Between an indexing gearbox and the dial it turns there is a gap of 25 mm. We need the piece that fills it and keeps the dial centred, square and at the right angle.

Below, the gearbox flange is 100 mm across, with a 40 h6 spigot 5 mm high. It has six M8 threads on a 76 mm circle and one 6 mm dowel on the same circle, midway between two threads. Above, the dial is 12 mm thick, with a 40 H7 bore and matching holes. The same long screws and dowel pass through everything.

Dial and load weigh about 16 kg. Torque peaks at 45 N m. If a test head lands on a badly laid part, it pushes down with 345 N on one pocket, the outer ones being at radius 286 mm. Ten a year, indoors.

Centring comes first, so this is a turned piece with a register at each end. Underneath, a 40 mm recess 6 mm deep takes the gearbox's 5 mm spigot and lets the flat faces meet. On top, a spigot 10 mm high enters the dial and ends 2 mm below its upper face.

The body is 120 mm across and 25 thick. It supports the dial 22 mm beyond the screw circle. The worst tilt is 345 × 0.286 = 99 N m, which adds 4 × 99 / (6 × 0.076) = 870 N to the most loaded M8 screw, a small load for that size.

Six 9 mm holes clear the screws. One reamed 6 mm hole takes the dowel, which sets the angle. A 20 mm bore runs through the middle.

C45 steel keeps the spigot's edge from denting when the dial is lowered on. Blackening adds only about a micrometre, so the fits survive it. The register edges have 0.5 mm chamfers to lead the parts together.

The part in build123d (millimetres):

```python
"""Dial hub."""

import math
from functools import cache
from build123d import *

def ring(diameter, count, start=0):
    angles = [math.radians(start + k * 360 / count) for k in range(count)]
    return [(diameter / 2 * math.cos(a), diameter / 2 * math.sin(a)) for a in angles]


CLEAR = {3: 3.4, 4: 4.5, 5: 5.5, 6: 6.6, 8: 9, 10: 11}  # ISO 273 medium
DOWEL = 6
DIAL_Z = 175
SPIGOT, SPIGOT_PLAY = 40, 0.03  # H7/h6
HUB_D, HUB_BORE, HUB_RECESS, HUB_SPIGOT_H, HUB_CHAMFER = 120, 20, 6, 10, 0.5
HUB_SCREWS, HUB_DOWEL = ring(76, 6), ring(76, 1, 30)
FLANGE_Z = 150  # indexer's output face
HUB_H = DIAL_Z - FLANGE_Z
UP = (0, 0, 1)
RIGHT = (1, 0, 0)
CUT = Mode.SUBTRACT
ON_BASE = (Align.CENTER, Align.CENTER, Align.MIN)


def spot(x, y, z, way=UP, along=None):
    """A place whose z axis points the given way: out of the work, for a hole or a screw."""
    return Plane((x, y, z), x_dir=along, z_dir=way).location


def spots(points, z=0, way=UP, along=RIGHT):
    return [spot(x, y, z, way, along) for x, y in points]


def barrel(d, z0, z1, places=(Location(),), mode=Mode.ADD):
    with Locations(*[place * Pos(0, 0, min(z0, z1)) for place in places]):
        Cylinder(d / 2, abs(z1 - z0), align=ON_BASE, mode=mode)


def drill(places, d, depth):
    barrel(d, -depth, 0, places, CUT)


@cache
def make_dial_hub():
    with BuildPart() as hub:
        barrel(HUB_D, 0, HUB_H)
        barrel(SPIGOT - SPIGOT_PLAY, HUB_H, HUB_H + HUB_SPIGOT_H)
        barrel(SPIGOT, 0, HUB_RECESS, mode=CUT)
        circles = hub.edges().filter_by(GeomType.CIRCLE)
        chamfer([*circles.group_by(Axis.Z)[0], *circles.group_by(Axis.Z)[-1], circles.group_by(Axis.Z)[-2].sort_by(SortBy.RADIUS)[-1]], HUB_CHAMFER)
        barrel(HUB_BORE, 0, HUB_H + HUB_SPIGOT_H, mode=CUT)
        drill(spots(HUB_SCREWS, HUB_H), CLEAR[8], HUB_H)
        drill(spots(HUB_DOWEL, HUB_H), DOWEL, HUB_H)
    return hub.part


result = make_dial_hub()
```
